At the tail of a small drone, one part should hold the video antenna and two aerial tubes. Build rate: 800 a year.

Datum: midway between the rear posts on the lower deck; x aft, z up.
- Posts at y = ±12.9, 3.5 mm across, 23 mm high.
- Upper deck, 3 mm thick, from z = 23. Its rear corners end at x = 3, with a notch at |y| < 5, reaching forward to x = -2.7, for the battery lead, which must pass. M2 cap screws, heads 3.8 by 2 mm, bear on it above the posts.
- Video antenna: head 17 to 17.5 mm, base at (14.6, 0, 30.9), leaning back 45°. Its plug, up to 6 mm, must reach the bay between the decks.
- Tubes: 3 mm outside, leaving at x = 8.8, y = ±9.2, z = 16 and rising 28° aft. Their 1.5 mm leads come from the bay.

Antenna and tubes must hold in flight and come out by hand. The part may use the existing screws, but must not loosen them. Propeller ducts begin at |y| = 17.7.

Everything here is held by friction or snap, so the part is soft: moulded TPU, with the holes for posts, screw heads and tubes drilled afterwards.

A curved wall joins two 6 mm sleeves over the posts. Each is bored 3.5 mm, with a 3.3 mm band about 5 mm long at the top that grips. The sleeves are 23.3 mm long, so the decks nip them. Slots take the upper deck's corners, and 2 mm ears lie above. The ears' 3.7 mm holes hug the screw heads, which still bear on metal, so soft plastic cannot relax the screws.

The cup is 17.5 mm inside with a 16.6 mm lip that stretches over the antenna's head. A way for the plug, 6 mm at its narrowest, runs from its floor to the bay.

Each tube socket is 7 mm deep: 3.05 mm to guide, then a 2 mm long ring of 2.85 mm to grip. A 2 mm hole leads on to the bay. A scoop of 5 mm radius clears the battery lead.

The model, in build123d:

```python
"""Antenna seat."""

from math import cos, radians, sin, tan
from build123d import *

PLATE_T = 3
BAY_H = 23
POST_Y = 12.9
CAP_HEAD_D = 3.8
CAP_HEAD_H = 2
NIP = 0.15
LEAD_IN = 0.3
REAR_EAR_R = 3
LEAD_NOTCH_Y = 5
POST_D = 3.5
SLEEVE_D, EAR_T = 6, CAP_HEAD_H
EAR_HOLE_D = CAP_HEAD_D - 0.1  # an ear hugs the screw's head, which bears on the top plate
SEAT_H = BAY_H + PLATE_T + EAR_T
SEAT_FRONT_X, SEAT_BACK_X, SEAT_EDGE_R = 1, 8.5, 1
SEAT_FRONT_END, SEAT_BACK_END = (-2.6, 11.6), (1.5, 13.5)
SEAT_FOOT_BREAK = 1.2  # a land for the gate
PLATE_PLAY = 0.3  # round the top plate's ears
BAND_D, BAND_L = POST_D - 0.2, 5  # a sleeve is bored to its post's size, and grips it by a band at the top
CUP_TILT, CUP_X, CUP_Z = 45, 13.5, 29.8  # middle of the cup's underside
CUP_D, CUP_H, CUP_WALL, CUP_EDGE_R = 21.5, 12.5, 2, 0.7
CUP_FLOOR = 1.5
CUP_LIP_D, CUP_LIP_LAND, CUP_LIP_RAMP = 16.6, 1, 1  # the lip stretches over an antenna head of 17 to 17.5
NECK_D, NECK_L, NECK_DROP, NECK_BLEND_R = 14, 18, 2.3, 1.5
LEAD_SCOOP_R, LEAD_SCOOP_X = 5, -2.3
LEAD_SCOOP_Z = 18  # it ends in the mouth of the plug's way
NECK_BORE, NECK_BORE_X = 10, 3.5
PLUG_WAY_D = 6  # passes the video antenna's U.FL or angled MMCX plug
TUBE_RISE, SOCKET_X, SOCKET_Y, SOCKET_Z = 28, 8.8, 9.2, 16  # middle of a socket's mouth
SOCKET_D, SOCKET_BOSS_L = 6, 9
SOCKET_DEPTH, AERIAL_WAY_D = 7, 2
GUIDE_D, GRIP_RING_D, GRIP_RING_L = 3.05, 2.85, 2  # a socket guides its tube, and a ring at its floor grips it
DRILL_POINT = 118
ON_FLOOR = (Align.CENTER, Align.CENTER, Align.MIN)
HANGING = (Align.CENTER, Align.CENTER, Align.MAX)


def corners(sketch, *points):
    """The sketch's corners nearest to the points."""
    return [sketch.vertices().sort_by_distance((x, y, 0))[0] for x, y in points]


def both_sides(*points):
    return [(x, side * y) for x, y in points for side in (1, -1)]


def socket_plane(side):
    """A tube socket's mouth on the antenna seat; z runs out along the tube."""
    return Plane(origin=(SOCKET_X, side * SOCKET_Y, SOCKET_Z), x_dir=(0, 1, 0), z_dir=(cos(radians(TUBE_RISE)), 0, sin(radians(TUBE_RISE))))


def cup_plane():
    """The middle of the cup's underside on the antenna seat; z runs out along the antenna."""
    return Plane(origin=(CUP_X, 0, CUP_Z), x_dir=(0, 1, 0), z_dir=(sin(radians(CUP_TILT)), 0, cos(radians(CUP_TILT))))


def antenna_cup():
    """Cup for the video antenna's head, with a lip inside its mouth."""
    outer, bore, lip = CUP_D / 2, CUP_D / 2 - CUP_WALL, CUP_LIP_D / 2
    land_z = CUP_H - CUP_LIP_RAMP - CUP_LIP_LAND
    with BuildPart(mode=Mode.PRIVATE) as cup:
        with BuildSketch(Plane.XZ) as section:
            Polygon((0, 0), (outer, 0), (outer, CUP_H), (bore, CUP_H), (lip, land_z + CUP_LIP_LAND), (lip, land_z),
                    (bore, land_z - CUP_LIP_RAMP), (bore, CUP_FLOOR), (0, CUP_FLOOR), align=None)
            fillet(corners(section, (outer, 0), (outer, CUP_H), (bore, CUP_H), (bore, CUP_FLOOR)), CUP_EDGE_R)
        revolve(axis=Axis.Z)
    return cup.part


def seat_wall():
    """Plan of the curved wall between the rear posts."""
    front, back = both_sides(SEAT_FRONT_END), both_sides(SEAT_BACK_END)
    with BuildSketch() as plan:
        with BuildLine():
            ThreePointArc(front[0], (SEAT_FRONT_X, 0), front[1])
            ThreePointArc(back[0], (SEAT_BACK_X, 0), back[1])
            Line(front[0], back[0])
            Line(front[1], back[1])
        make_face()
    return plan.sketch


def seat_moulding():
    """The antenna seat before it is drilled."""
    posts, cup = both_sides((0, POST_Y)), cup_plane()
    neck, inside_wall = cup.location * Pos(0, -NECK_DROP), Plane.YZ.offset(SEAT_FRONT_X + 1)
    with BuildPart() as seat:
        extrude(seat_wall(), amount=SEAT_H, dir=(0, 0, 1))
        fillet(seat.edges().group_by(Axis.Z)[-1].sort_by(Axis.X)[-1], SEAT_EDGE_R)
        chamfer(seat.edges().group_by(Axis.Z)[0].sort_by(Axis.X)[-1], SEAT_FOOT_BREAK)
        # The neck and the tube sockets' boss grow out of the wall
        with BuildPart():
            with Locations(neck):
                Cylinder(NECK_D / 2, NECK_L, align=HANGING)
            split(bisect_by=inside_wall)
        seam = [e for e in seat.edges(Select.LAST) if e.geom_type in (GeomType.BSPLINE, GeomType.ELLIPSE) and abs(e.center().Y) <= NECK_D / 2]
        fillet(seam, NECK_BLEND_R)
        with BuildPart() as boss:
            with BuildSketch(socket_plane(0)):
                SlotCenterToCenter(2 * SOCKET_Y, SOCKET_D)
            extrude(amount=-SOCKET_BOSS_L)
            fillet(boss.faces().sort_by(Axis(socket_plane(0).location))[-1].edges(), SEAT_EDGE_R)
            split(bisect_by=inside_wall)
        with Locations(cup):
            add(antenna_cup())
        with Locations(*posts):
            Cylinder(SLEEVE_D / 2, SEAT_H, align=ON_FLOOR)
        # Scoop that widens the top plate's notch for the battery lead
        with Locations((LEAD_SCOOP_X, 0, LEAD_SCOOP_Z)):
            Cylinder(LEAD_SCOOP_R, SEAT_H - LEAD_SCOOP_Z, align=ON_FLOOR, mode=Mode.SUBTRACT)
        # The top plate's ears slide in between sleeves and ears
        with BuildSketch(Plane.XY.offset(BAY_H)):
            with Locations(*both_sides((REAR_EAR_R + PLATE_PLAY, LEAD_NOTCH_Y - PLATE_PLAY + POST_Y))):
                Rectangle(3 * REAR_EAR_R, 2 * POST_Y, align=(Align.MAX, Align.CENTER))
        extrude(amount=PLATE_T, mode=Mode.SUBTRACT)
        # The sleeves' ends stand proud, so that the plates nip them
        with Locations(*[(x, y, -NIP) for x, y in posts]):
            Cylinder(SLEEVE_D / 2, BAY_H + 2 * NIP, align=ON_FLOOR)
        # Way from the cup to the bay for the video antenna's plug
        with BuildPart(mode=Mode.SUBTRACT):
            with Locations(neck * Pos(0, 0, CUP_FLOOR)):
                Cylinder(NECK_BORE / 2, 2 * NECK_L, align=HANGING)
            split(bisect_by=Plane.YZ.offset(NECK_BORE_X))
        with Locations(cup.offset(CUP_FLOOR)):
            Cylinder(PLUG_WAY_D / 2, 2 * NECK_L, align=HANGING, mode=Mode.SUBTRACT)
    return seat.part


def seat_holes():
    """The antenna seat's drilled holes: mouth, diameter, depth, and whether it has a lead-in."""
    holes = []
    for side in (1, -1):
        foot = Plane(origin=(0, side * POST_Y, -NIP), z_dir=(0, 0, -1))
        ear = Plane(origin=(0, side * POST_Y, SEAT_H), z_dir=(0, 0, 1))
        socket = socket_plane(side)
        holes += [(foot, POST_D, BAY_H - BAND_L, True), (ear, BAND_D, SEAT_H - BAY_H + BAND_L + 1, False), (ear, EAR_HOLE_D, EAR_T + 0.5, True),
                  (socket, GUIDE_D, SOCKET_DEPTH - GRIP_RING_L, True), (socket, GRIP_RING_D, SOCKET_DEPTH, False), (socket, AERIAL_WAY_D, 2 * SOCKET_DEPTH, False)]
    return holes


with BuildPart() as seat:
    add(seat_moulding())
    for mouth, diameter, depth, lead_in in seat_holes():
        with Locations(mouth):
            Cylinder(diameter / 2, depth, align=HANGING, mode=Mode.SUBTRACT)
            if lead_in:
                Cone(diameter / 2 - LEAD_IN, diameter / 2 + LEAD_IN, 2 * LEAD_IN, align=HANGING, mode=Mode.SUBTRACT)
        with Locations(mouth.offset(-depth)):
            Cone(0, diameter / 2, diameter / 2 / tan(radians(DRILL_POINT / 2)), align=HANGING, mode=Mode.SUBTRACT)

result = seat.part
```
